At each corner of a car lift, a rope sheave turns on a pin between two upright plates; this is the plate at the pin's threaded M24 end. Take the sheave's axis as datum. A beam 100 mm wide, its edges rounded by 10, has its flat top 189 mm below, and its centre line crosses the sheave's mid-plane 160 mm behind the axis, at 18 or 26 degrees depending on the corner. This plate's inner face lies 34 mm to the left of the mid-plane, looking forward; the beam slants to the left at some corners and to the right at others. A 20 mm bar that keeps the ropes in their grooves is welded on 155 behind and 90 above. The plate takes 4.8 kN down and 4.8 kN forward. It is outdoors under a roof; 160 are needed a year.

The beam passes beneath at a slant, so the strip of foot that lands on it moves with the corner: well behind the axis at some, almost under it at others. A foot from 330 behind to 130 in front covers them all, with at least 172 mm on the flat of the beam, and one part serves all four corners.

It is S235 plate, 15 mm thick, laser-cut and welded to the beam. In the worst position the weld's middle lies 244 behind the axis. The moment is then 4.8 x 0.244 + 4.8 x 0.189 = 2.1 kN m, and the stress 2.1e6 / 74,000 = 28 MPa.

The top is 130 above the axis, which leaves 30 mm over the keeper bar for its weld. Its corners are rounded by 40. The 24.5 mm hole passes only the pin's threaded end, so the nut can pull the pin's stack of parts against this plate.

CAD program (build123d, mm):

```python
"""Nut cheek, lying flat: from the sheave's axis x is forward and y is up; z = 0 is the middle of its thickness."""

from build123d import *

CAP = (340, 240, 20)
COL_TOP = 20140
TOP_BEAM = (100, 200, 5)
TOP_Z = COL_TOP + 2 * CAP[2]
HEAD_Z = TOP_Z + TOP_BEAM[1]
STRUT = (200, 300, 6)
SHEAVE_R = 160
CHEEK_GAP = 68
CHEEK_T = 15
PIN_THREAD_D = 24
ROPE_Z = HEAD_Z + STRUT[1] + CHEEK_T + CHEEK_GAP / 2
SHEAVE_Z = ROPE_Z - SHEAVE_R
CUT = Mode.SUBTRACT
d = PIN_THREAD_D + 0.5

foot = HEAD_Z - SHEAVE_Z
with BuildPart() as p:
    with BuildSketch() as outline:
        Polygon((-330, foot), (130, foot), (130, 130), (-330, 130), align=None)
        fillet(outline.vertices().group_by(Axis.Y)[-1], 40)
        Circle(d / 2, mode=CUT)
    extrude(amount=CHEEK_T / 2, both=True)

result = p.part
```
